Design the housing that carries a servo motor's two swivelling connectors and holds its encoder's case. From the front face and shaft axis: a 52 mm spigot 4.5 mm long enters the front; the cover, with a 52 mm socket, begins at 39 mm; the 45 mm brake reaches in 7.9 mm, and its narrower end, a 34.2 mm plate with three screwed ears out to radius 23.2 mm (at 2.5°, 122.5° and 242.5°), reaches 15.6 mm. 50 x 1 O-rings seal both round joints. A 9 mm shaft runs through to the encoder, whose 36 mm case begins at 24.8 mm. Two 25.7 mm connector bases (M2.5 screws, 19.8 mm square, 20 x 1.5 O-rings) lie 27.5 mm up, 20.5 mm back and 14 mm to each side, with leads through them; the encoder's arm sits at 24.5 mm on two M2.5 screws (radius 20.8 mm, 7.5° and 187.5°), the earth lug at 21.5 mm on an M3 (17.5 mm, −45°); 9.4 x 3.8 mm lead sockets pass at radius 20.2 mm, at 37.5°, 157.5° and 277.5°. Angles run counter-clockwise from the right, seen from the rear. M3 tie screws pass at (±23.3, 18.3) and (±18.3, −23.3), cover screws enter at (±18.3, 23.3) and (±23.3, −18.3); hands put 2 N m on a connector. Yearly need: 5,000, to IP50.

Two directions matter: the round joints lie along the shaft, and the connectors' leads come in from above. A380 is die cast along the shaft, with one slide from the top that forms both lead openings. The joints are then turned and the top is milled flat for the O-rings.

- The lead openings are slots of 17 x 12 mm, which stay inside the 20 mm seals.
- A web 2.2 mm thick stands at 19 mm, clear of the brake. Bosses on it carry the encoder's arm and the earth screw, and windows let the lead sockets through to the open rear, where plugs can be reached.
- The connectors' inner screws would break through the thin roof. A rib 14.2 mm wide thickens it to about 7 mm, so their threads stay blind with about 1 mm to spare and dust stays out.
- The tie screws' heads sink 3.4 mm into the rear face, under the cover.

The part in build123d (millimetres):

```python
"""Connector housing.

It is built with z running rearward from its front face, on the shaft's axis, and +y up.
swivel_z, seat_web_z, arm_z and earth_z count from the motor's flange face, 106.5 mm further forward (connector_housing_z).
"""

from functools import cache
from math import cos, radians, sin, tan
from build123d import *

side = 55
corner_r = 4
pad_corner_r = 1
stator_housing_l = 79
middle_l = 27.5
connector_housing_l = 39
pad_y = side / 2  # milled top of the connector housing
seam = 0.3
swivel_z, swivel_x = 127, 14
middle_z = stator_housing_l
connector_housing_z = middle_z + middle_l
stock = 0.6
draft = 0.5
core_draft = 2
short_draft = 3
lead_in = 0.5
tap_lead = 0.2
spigot_d, spigot_l, spigot_play, socket_l, room_d, front_room_d = 52, 4.5, 0.03, 5, 48, 50
seal_groove_d = 50.4
seal_groove_w = 1.3
seal_groove_at = 1.4
corner_far, corner_near = 23.3, 18.3
tie_at = [(corner_far, corner_near), (-corner_far, corner_near), (corner_near, -corner_far), (-corner_near, -corner_far)]
cover_screw_at = [(corner_near, corner_far), (-corner_near, corner_far), (corner_far, -corner_near), (-corner_far, -corner_near)]
m3_clear = 3.4
m3_head_d = 6
m3_head_depth = 3.4
cover_thread = 8.8
base_thread = 4.5
pocket_r, pocket_wall, pocket_tip_r, pocket_floor, pocket_draft, root_r = 27.4, 1.8, 1.4, 6, 1.3, 0.6
corners = [(1, 1), (-1, 1), (-1, -1), (1, -1)]
top_pocket_l = 8
tie_pin_l = 8
cover_lead_l = 2.4
way_size, way_end = (17, 12), 10  # the cored ways under the connectors, and the height where they have run out
roof_rib_w, roof_rib_y, roof_rib_l = 14.2, 20.2, 24.4  # keeps the inner threads of the connectors' bases blind
teeth = 12
tooth_angle = 360 / teeth
coil_pin_angle = tooth_angle / 4
first_tooth = 2
phase_angles = [tooth_angle * (first_tooth - k) + coil_pin_angle for k in range(3)]
duct_angles = [phase_angles[1] + 120 * k for k in range(3)]
boss_r = 3.1
seat_web_z, seat_web_t, seat_bore, seat_window_radii, seat_windows = 125.5, 2.2, 13, (11, 22.8), ((53, 47.5), (68, 140), (35, duct_angles[2]))  # degrees wide, direction
arm_z = 131
arm_screw_r = 20.8
arm_angle = 7.5
arm_seat_r = 20.4
earth_r, earth_angle, earth_boss_h, earth_z = 17.5, -45, 2.8, seat_web_z + seat_web_t + 0.3
base_screw_pitch = 19.8
UP = (Align.CENTER, Align.CENTER, Align.MIN)
CUT = Mode.SUBTRACT
TAP_DRILL, PITCH = {2.5: 2.05, 3: 2.5}, {2.5: 0.45, 3: 0.5}
DRILL_ANGLE = 140


def polar(r, angle):
    return r * cos(radians(angle)), r * sin(radians(angle))


def two(angle, r):
    """Two places, opposite each other."""
    return [polar(r, angle + 180 * k) for k in range(2)]


def slope(length, angle=core_draft):
    return length * tan(radians(angle))


def half_section(*points, plane=Plane.XZ):
    """A closed outline of (radius, z) points, to revolve."""
    with BuildSketch(plane) as outline:
        Polygon(*points, align=None)
    return outline.sketch


def drill_depth(d, thread):
    return thread + 2 * PITCH[d]


def drill_point(d):
    return d / 2 / tan(radians(DRILL_ANGLE / 2))


def tapped_hole(d, thread):
    """The room of a blind tapped hole, from z = 0 downward."""
    core, depth = TAP_DRILL[d], drill_depth(d, thread)
    with BuildPart() as hole:
        revolve(half_section((0, 0), (d / 2 + tap_lead, 0), (d / 2, -tap_lead), (d / 2, -thread), (core / 2, -thread), (core / 2, -depth), (0, -depth - drill_point(core))), Axis.Z)
    return hole.part


def kidney(radii, angle, at):
    """A window between two radii, so many degrees wide, round the direction at."""
    with BuildSketch() as window:
        Circle(radii[1])
        Circle(radii[0], mode=CUT)
        Polygon((0, 0), polar(side, at - angle / 2), polar(side, at + angle / 2), align=None, mode=Mode.INTERSECT)
        fillet(window.vertices(), 2)
    return window.sketch


def circles(builder, *levels):
    """The round edges that lie at these places along z."""
    return builder.edges().filter_by(GeomType.CIRCLE).filter_by(lambda edge: any(abs(edge.arc_center.Z - z) < 0.01 for z in levels))


def corner_pockets(inner_r, signs, start, end, taper=pocket_draft):
    """Cored voids between the round wall and the square wall, from the face at z = start to a floor at z = end."""
    reach = side / 2 - pocket_wall
    with BuildPart() as pockets:
        with BuildSketch(Plane.XY.offset(start)) as outline:
            with Locations([(sx * (reach + 1) / 2, sy * (reach + 1) / 2) for sx, sy in signs]):
                Rectangle(reach - 1, reach - 1)
            Circle(inner_r, mode=CUT)
            fillet(outline.vertices(), pocket_tip_r)
        extrude(amount=end - start, taper=taper)
        fillet(pockets.edges().filter_by_position(Axis.Z, end - 0.01, end + 0.01), root_r)
    return pockets.part


def spigot_stock(z):
    """Section of a cast spigot on the face at z."""
    r, end = spigot_d / 2 + stock, z + spigot_l + stock
    return half_section((0, z), (r + slope(spigot_l), z), (r, end), (0, end))


def spigot_cut(z):
    """What the lathe takes from a rear face at z: it leaves the spigot, its seal groove and its lead-in."""
    r, end, groove = (spigot_d - spigot_play) / 2, z + spigot_l, z + seal_groove_at
    return half_section((side, z), (r, z), (r, groove), (seal_groove_d / 2, groove), (seal_groove_d / 2, groove + seal_groove_w), (r, groove + seal_groove_w),
                        (r, end - lead_in), (r - lead_in, end), (0, end), (0, end + 2), (side, end + 2))


def socket_core(room_r, depth):
    """Points of the core that forms a socket and the room behind it, out to that depth."""
    r = spigot_d / 2 - stock
    return [(0, -stock), (r + slope(socket_l) / 2, -stock), (r - slope(socket_l) / 2, socket_l - stock), (room_r, socket_l - stock), (room_r - slope(depth - socket_l), depth)]


def socket_cut():
    """What the lathe takes from a front face at z = 0: it leaves the socket with a lead-in for the seal."""
    r = spigot_d / 2
    return half_section((0, -2), (side, -2), (side, 0), (r + 0.3, 0), (r, 0.8), (r, socket_l), (0, socket_l))


def base_screw_at():
    """(x, z) of the eight screws of the two connector bases."""
    return [(sx * swivel_x + a * base_screw_pitch / 2, swivel_z + b * base_screw_pitch / 2) for sx in (1, -1) for a in (1, -1) for b in (1, -1)]


def lead_ways():
    """The two tapered ways for the leads, from the cast top of the connector housing into its room."""
    with BuildPart() as ways:
        with BuildSketch(Plane.ZX.offset(pad_y + stock)):
            with Locations([(swivel_z - connector_housing_z, s * swivel_x) for s in (1, -1)]):
                SlotOverall(*way_size)
        extrude(amount=way_end - pad_y - stock, taper=core_draft)
    return ways.part


@cache
def cast_connector_housing():
    length, end, web = connector_housing_l, connector_housing_l + spigot_l + stock, seat_web_z - connector_housing_z
    top = pad_y + stock
    with BuildSketch() as outline:
        with Locations((0, (top - side / 2) / 2)):
            Rectangle(side, top + side / 2)
        fillet(outline.vertices().group_by(Axis.Y)[0], corner_r)
        fillet(outline.vertices().group_by(Axis.Y)[-1], pad_corner_r + stock / 2)
    with BuildPart() as casting:
        extrude(Plane.XY.offset(length + stock) * outline.sketch, seam - length - stock, taper=draft)
        extrude(casting.faces().sort_by(Axis.Z)[0], seam + stock, taper=45)
        revolve(spigot_stock(length), Axis.Z)
        revolve(half_section(*socket_core(front_room_d / 2, web), (0, web)), Axis.Z, mode=CUT)
        revolve(half_section((0, end), (room_d / 2, end), (room_d / 2 - slope(end - web - seat_web_t, 1.5), web + seat_web_t), (seat_bore / 2 + 0.2, web + seat_web_t), (seat_bore / 2, web), (0, web)), Axis.Z, mode=CUT)
        fillet(circles(casting, web, web + seat_web_t).filter_by(lambda edge: edge.radius > seat_bore), root_r)
        # Bosses for the torque arm and the earth screw
        with BuildSketch(Plane.XY.offset(web + seat_web_t)):
            with PolarLocations(arm_screw_r + 1, 2, arm_angle):
                SlotCenterToCenter(2, 2 * boss_r)
        extrude(amount=arm_z - seat_web_z - seat_web_t + stock, taper=3)
        for z, r, height in ((web, boss_r, -earth_boss_h), (web + seat_web_t, m3_head_d / 2 - 0.1, earth_z + stock - seat_web_z - seat_web_t)):
            with BuildSketch(Plane.XY.offset(z)):
                with Locations(polar(earth_r, earth_angle)):
                    Circle(r)
            extrude(amount=height, taper=5)
        for window in seat_windows:
            extrude(Plane.XY.offset(web) * kidney(seat_window_radii, *window), seat_web_t, taper=3, mode=CUT)
        # Rib under the connectors' inner screws, drawn both ways from the web
        with BuildSketch(Plane.XY.offset(web + seat_web_t)) as rib:
            with Locations((0, roof_rib_y)):
                Rectangle(roof_rib_w, spigot_d / 2 - roof_rib_y, align=(Align.CENTER, Align.MIN))
            fillet(rib.vertices().group_by(Axis.Y)[0], 1.5)
        for way in (1, -1):
            extrude(rib.sketch, swivel_z + way * roof_rib_l / 2 - seat_web_z - seat_web_t, taper=core_draft)
        # The lower corners are cored deep; the upper ones as far as the connectors' screws, and by short pins along their screws
        add(corner_pockets(pocket_r, corners[2:], -stock, length - pocket_floor), mode=CUT)
        add(corner_pockets(pocket_r, corners[:2], -stock, top_pocket_l, short_draft), mode=CUT)
        with Locations([(x, y, top_pocket_l) for x, y in tie_at[:2]]):
            Cone(m3_clear / 2 - 0.1, m3_clear / 2 - 0.35, tie_pin_l, align=UP, mode=CUT)
        with Locations([(x, y, length + stock - m3_head_depth - tie_pin_l) for x, y in tie_at[:2]]):
            Cone(m3_clear / 2 - 0.35, m3_clear / 2 - 0.1, tie_pin_l, align=UP, mode=CUT)
        with Locations([(x, y, length - cover_lead_l) for x, y in cover_screw_at[:2]]):
            Cone(m3_clear / 2 + 0.1, m3_clear / 2 + 0.3, cover_lead_l + stock, align=UP, mode=CUT)
        with Locations([(x, y, length + stock - m3_head_depth) for x, y in tie_at]):
            Cone(m3_head_d / 2 - 0.6, m3_head_d / 2 - 0.3, m3_head_depth, align=UP, mode=CUT)
        add(lead_ways(), mode=CUT)
    return casting.part


arm_screw_at = two(arm_angle, arm_screw_r)

length, top = connector_housing_l, Plane.ZX.offset(pad_y)
with BuildPart() as housing:
    add(cast_connector_housing())
    revolve(socket_cut(), Axis.Z, mode=CUT)
    revolve(spigot_cut(length), Axis.Z, mode=CUT)
    split(bisect_by=top, keep=Keep.BOTTOM)
    with Locations([(x, y, length) for x, y in tie_at]):
        CounterBoreHole(m3_clear / 2, m3_head_d / 2, m3_head_depth, length)
    with Locations([(x, y, length) for x, y in cover_screw_at]):
        add(tapped_hole(3, cover_thread), mode=CUT)
    # Spot faces and threads for the torque arm and the earth lug
    with Locations((0, 0, arm_z - connector_housing_z)):
        with PolarLocations(arm_seat_r, 2, arm_angle):
            Cylinder(m3_head_d / 2, 2, align=UP, mode=CUT)
        with Locations(arm_screw_at):
            CounterSinkHole(1.25, 1.25 + tap_lead, arm_z - seat_web_z, 90)
    with Locations((*polar(earth_r, earth_angle), earth_z - connector_housing_z)):
        Cylinder(m3_head_d / 2, 2, align=UP, mode=CUT)
        CounterSinkHole(1.5, 1.5 + tap_lead, earth_z - seat_web_z + earth_boss_h, 90)
    # Blind threads of the connectors' bases
    with Locations(top):
        with Locations([(z - connector_housing_z, x) for x, z in base_screw_at()]):
            add(tapped_hole(2.5, base_thread), mode=CUT)

result = housing.part
```
